This part closes the front left corner of a generator canopy, between the end wall and the first doorway, and carries the door. Heights are from the ground, depths from the front skin.

- It stands on a rail at 475 and meets the roof rail at 2,245, with one M8 into each, in the middle of the post's width and 30 deep.
- It is 175 wide, from the canopy's end face to the doorway.
- The end wall starts 160 deep. M8 bolts join it at 800, 1,360 and 1,920, 30 in from the end face.
- Panels below and above the door bolt on at 635 and 1,970, 30 deep.
- The doorway runs from 682 to 1,924. The door's seal, 16 wide, needs a landing 58 deep.
- Three hinges sit at 789, 1,613 and 1,817, each with two 5 mm rivets, 19 from the doorway and 46 apart.

The door weighs 20 kg. Outdoors, 300 a year.

The post is one tray folded from 2 mm DC01 and powder-coated. At 300 a year a laser and a press brake need no special tools.

The skin turns the corner and runs back 160 mm to the end wall, so no joint lies on the exposed edge. A 60 mm lip then turns inward and takes the end wall's three bolts from inside.

On the door side the flange is 60 mm deep. Between 682 and 1,924 mm it carries a 25 mm lip turned toward the doorway, wide enough for the 16 mm seal. Above and below, the lip is left off and the flange ends at 56 mm, so that the neighbouring panels lie flat against the flange.

The door's weight pulls on the end hinges with about 20 x 9.81 x 0.35 / 1.03 = 67 N, which the skin takes beside its bend. Rivet holes are 5.2 mm to allow for the coating, and bolt holes 9 mm.

The part in OpenSCAD (millimetres):

```openscad
// Front corner post, as seen from outside: x toward the doorway, y up, z out of the skin.
// The origin is the middle of the skin's outer face, 1360 above the ground and 87.5 from the end face.

$fn = 96;
eps = 0.1;

SIDES = [-1, 1];
BEND_R = 2;  // inside radius
CLEAR = 9;  // clearance hole for M8
RIVET_HOLE = 5.2;  // with room for the powder coat
CORNER = [-2075, -1900];
SHEET = 2;
WALL_D = 60;
WALL_ZS = [475, 2245];
DOOR_ZS = [682, 1924];
JAMB_LIP = 25;
BOLT_DEPTH = 30;  // bolt line behind the skin
LONG_SEAM_ZS = [800, 1360, 1920];
DOOR_SEAM_ZS = [635, 1970];
CORNER_RETURN = 160;
HINGE_ZS = [789, 1613, 1817];
LEAF_HOLES = [[-19, -23], [-19, 23]];

X = [1, 0, 0];
Y = [0, 1, 0];
Z = [0, 0, 1];

function mid(span) = (span[0] + span[1]) / 2;
function size(span) = span[1] - span[0];
function unit(v) = v / norm(v);
function left(v) = [-v.y, v.x];

w = size(CORNER);
h = size(WALL_ZS);
bend = BEND_R + SHEET;
xs = [bend - w / 2, w / 2 - bend];
ys = [bend - h / 2, h / 2 - bend];

// One face of a sheet with square bends, inset to the left of its sharp corners.
function bent_face(points, inset) =
    let (last = len(points) - 1, steps = ceil($fn / 4))
    [
        points[0] + left(unit(points[1] - points[0])) * inset,
        for (i = [1 : last - 1])
            let (
                a = unit(points[i] - points[i - 1]),
                b = unit(points[i + 1] - points[i]),
                hand = sign(cross(a, b)),
                r = BEND_R + (hand > 0 ? SHEET : 0),
                centre = points[i] + (left(a) * hand - a) * r
            )
            for (k = [0 : steps])
                let (q = 90 * k / steps)
                centre - left(a * cos(q) + b * sin(q)) * (r * hand - inset),
        points[last] + left(unit(points[last] - points[last - 1])) * inset
    ];

// Bent sheet. The points are the sharp corners of one face; the metal lies to their left.
module folded(points, way, span) {
    inner = bent_face(points, SHEET);
    translate(way * (way == X ? span[0] : span[1]))
        rotate([90, 0, way == X ? 90 : 0])
            linear_extrude(size(span))
                polygon(concat(
                    bent_face(points, 0),
                    [for (i = [len(inner) - 1 : -1 : 0]) inner[i]]
                ));
}

// A hole through the sheet, from a point on its face.
module drill(point, way, d) {
    translate(point)
        rotate([0, acos(way.z), atan2(way.y, way.x)])
            translate([0, 0, -eps])
                cylinder(d = d, h = SHEET + 2 * eps);
}

// A tray with its outer face on z = 0 and flanges toward -z.
module pan() {
    translate([xs[0], ys[0], -SHEET])
        cube([size(xs), size(ys), SHEET]);

    // corner return, with its lip turned inward
    folded([
        [2 * bend - w / 2, 0],
        [-w / 2, 0],
        [-w / 2, -CORNER_RETURN],
        [WALL_D - w / 2, -CORNER_RETURN]
    ], Y, ys);

    // door jamb, with its lip turned outward over the height of the door
    folded([
        [w / 2, bend - WALL_D],
        [w / 2, 0],
        [w / 2 - 2 * bend, 0]
    ], Y, ys);
    folded([
        [w / 2 + JAMB_LIP, SHEET - WALL_D],
        [w / 2, SHEET - WALL_D],
        [w / 2, 0],
        [w / 2 - 2 * bend, 0]
    ], Y, [for (z = DOOR_ZS) z - mid(WALL_ZS)]);

    // lower and upper flanges
    for (side = [0, 1])
        mirror([0, side, 0])
            folded([
                [2 * bend - h / 2, 0],
                [-h / 2, 0],
                [-h / 2, -WALL_D]
            ], X, xs);
}

module seam_holes() {
    for (z = DOOR_SEAM_ZS)
        drill([w / 2, z - mid(WALL_ZS), -BOLT_DEPTH], -X, CLEAR);
}

// Where the panel is bolted to the rails below and above it.
module rail_holes() {
    for (hand = SIDES)
        drill([0, hand * h / 2, -BOLT_DEPTH], Y * -hand, CLEAR);
}

module corner_holes() {
    for (z = LONG_SEAM_ZS)
        drill([BOLT_DEPTH - w / 2, z - mid(WALL_ZS), -CORNER_RETURN], Z, CLEAR);
}

// For the hinges of the door.
module hinge_holes() {
    for (z = HINGE_ZS, p = LEAF_HOLES)
        drill([w / 2 + p.x, z + p.y - mid(WALL_ZS), 0], -Z, RIVET_HOLE);
}

module post() {
    difference() {
        pan();
        seam_holes();
        rail_holes();
        corner_holes();
        hinge_holes();
    }
}

post();
```
